The back of a clothes drawer ties its two sides together and holds up the rear of its bottom. Measure heights in mm from the face on which the drawer slides.

Requirements:
- The sides are oak, 12 thick and 182.5 high, with outer faces 1,094 apart. Their ends may be shaped to suit the joint.
- The bottom is a 6 mm sheet with its upper face at height 16. It is slid in from behind, under the back, after the frame is glued, and must stay removable.
- The drawer carries 150 N, of which half comes on the back.
- The opening is 186 high. Air trapped behind the drawer must escape as it shuts.
- From the back's front face to the case's rear panel there is 28.
- Rooms are heated, at 35 to 65 % humidity.
- 60 are needed a year.

A sheet that slides in last needs a clear way, so the back stands on it, from height 16 to 178. That leaves 8 under the opening's roof for air to escape.

It is waxed oak, 1,094 × 162 × 16. On edge it is very stiff: 75 N spread along it gives 75 × 1,070 / 8 = 10,000 N·mm on a section modulus of 70,000 mm³, or 0.14 MPa. The joints and screws decide the thickness instead.

Four dovetail sockets at each end, cut 12 deep from the front face, leave 4 of wood behind them. They are routed with a 10 mm dovetail cutter, so their inner ends are round; at the face these stay within the 12 mm covered by the side.

Three pilot holes, 300 apart, take 3 mm screws through the sheet from below. Each carries about 75 / 3 = 25 N, and the sheet can be taken out again.

CAD program (OpenSCAD, mm):

```openscad
// Lower drawer back. Its underside, at height 16 in the drawer, is at z = 0 here.

$fn = 96;

FIT = 0.2;                  // glue room in housings and recesses
PLAY = 1;
PLY = 6;                    // panels in grooves
TAIL_W = 24;                // lap dovetails
TAIL_L = 12;
TAIL_PITCH = 36;
TAIL_ANGLE = 8;
TAIL_SHOULDER = 4;          // the shoulder covers the sockets' round ends
DOVETAIL_BIT = 10;
MEDIUM_SCREW = [3, 16];
WIDTH = 1140;
BOARD = 22;
INSIDE = WIDTH - 2 * BOARD;
OPENINGS = [186, 157, 137]; // long drawers, from the floor up
DRAWER_W = INSIDE - 2 * PLAY;
DRAWER_HS = [for (opening = OPENINGS) opening - 2 * PLAY];
DRAWER_SIDE_T = 12;
DRAWER_BACK_T = 16;
BOTTOM_Z = 10;
BOTTOM_SCREW_PITCH = 300;
AIR_GAP = 6;                // over a drawer's back
BOTTOM_HOLES = [for (i = [-1:1]) [i * BOTTOM_SCREW_PITCH, DRAWER_BACK_T / 2]];
eps = 0.01;

// Cutters for pilot holes, upwards from the underside of the drawer bottom.
module pilot_holes(places, screw) {
    for (p = places)
        translate([p[0], p[1], -PLY])
            cylinder(d = 0.7 * screw[0], h = screw[1] + 0.5);
}

// The middles of as many dovetails as fit between two marks.
function tail_row(start, end) =
    let (count = floor((end - start) / TAIL_PITCH))
    [for (i = [0:count - 1]) (start + end - (count - 1) * TAIL_PITCH) / 2 + i * TAIL_PITCH];

function drawer_tails(height) = tail_row(BOTTOM_Z + PLY, height - AIR_GAP);

// One socket, widest at z = 0 and narrowing upwards, with the bit's round corners.
module socket(mate) {
    r = DOVETAIL_BIT / 2;
    h = TAIL_L + eps;
    x = mate - TAIL_SHOULDER;
    y = (TAIL_W + FIT) / 2 - r;
    hull()
        for (sx = [-1, 1], sy = [-1, 1])
            translate([sx * x, sy * y, 0])
                cylinder(r1 = r, r2 = r - h * tan(TAIL_ANGLE), h = h);
}

// Lap dovetail sockets at both ends of a board, for tails on a board as thick as mate.
module sockets(base, length, row, mate) {
    for (x = [length / 2, -length / 2], z = row)
        translate([x, TAIL_L, base + z])
            rotate([90, 0, 0])
                socket(mate);
}

height = DRAWER_HS[0];

low = BOTTOM_Z + PLY;

difference() {
    translate([-DRAWER_W / 2, 0, 0])
        cube([DRAWER_W, DRAWER_BACK_T, height - AIR_GAP - low]);
    sockets(-low, DRAWER_W, drawer_tails(height), DRAWER_SIDE_T);
    pilot_holes(BOTTOM_HOLES, MEDIUM_SCREW);
}
```
